- Job: carries one foot of a robot floor track and sets its height.
- Heights from the floor: an anchored pad, 19 mm thick, has an M20 thread through it, with a 10 mm lock nut on top.
- The track's lug is 19 mm thick with a 22 mm hole; its underside is nominally 61 mm up. An 18 mm high M20 nut grips it from each side.
- The lug must be able to move 10 mm up or down from there.
- Load: 18 kN down or 15 kN up, when the robot stops without power.
- The fitter must be able to turn or hold it from above with a hand tool, while the nuts are tightened.
- Top no higher than 200 mm. The track's side cover is 45 mm from the axis.
- Dry indoor hall. 1,520 a year.

The neighbours fix the M20 thread, so length and the two ends are what remain to choose. At 18 kN over the thread's 245 mm² the stress is 73 MPa, easy for C45.

The stud is 155 mm long and stands just off the floor. Its thread leaves about 37 mm above the upper nut at nominal height, well over the 10 mm asked. Downward, the lower nut has 14 mm before it meets the lock nut.

The top 18 mm is turned down to 16 mm, under the thread's core, so nuts drop over it freely. A 10 mm hexagon socket, broached 10 mm deep into a 10.2 mm pilot hole, takes a key from above. The pilot runs 4 mm deeper to give the chips room.

It is turned from bar. A centre hole in the lower end lets the tailstock support the bar while the thread is cut. Blackening is enough indoors and adds almost nothing to the thread.

The part in build123d (millimetres):

```python
"""Levelling stud."""

import math
from build123d import *

CUT = Mode.SUBTRACT
STUD_D = 20
STUD_L = 155
STUD_END_D = 16
STUD_END_L = 18
STUD_CHAMFER = 1.5
CENTRE_D = 6
STUD_KEY, STUD_KEY_L, STUD_PILOT, STUD_PILOT_L = 10, 10, 10.2, 14


def turned(*profile, mode=Mode.ADD):
    """A profile of (radius, z), revolved about z."""
    with BuildSketch(Plane.XZ) as section:
        Polygon(*profile, align=None)
    revolve(section.sketch, Axis.Z, mode=mode)


def hexagon(flats, z0, z1, mode=Mode.ADD):
    with BuildSketch(Plane.XY.offset(z0)) as section:
        RegularPolygon(flats / 2, 6, major_radius=False)
    extrude(section.sketch, z1 - z0, mode=mode)


def drill_point(d):
    return d / 2 / math.tan(math.radians(118 / 2))


r, end, centre, shoulder = STUD_D / 2, STUD_END_D / 2, CENTRE_D / 2, STUD_L - STUD_END_L
bore, floor = STUD_PILOT / 2, STUD_L - STUD_PILOT_L
with BuildPart() as part:
    turned((0, centre * math.sqrt(3)), (centre, 0), (r - STUD_CHAMFER, 0), (r, STUD_CHAMFER), (r, shoulder - (r - end)), (end, shoulder),
           (end, STUD_L - 1), (end - 1, STUD_L), (bore, STUD_L), (bore, floor), (0, floor - drill_point(STUD_PILOT)))
    hexagon(STUD_KEY, STUD_L - STUD_KEY_L, STUD_L, CUT)

result = part.part
```
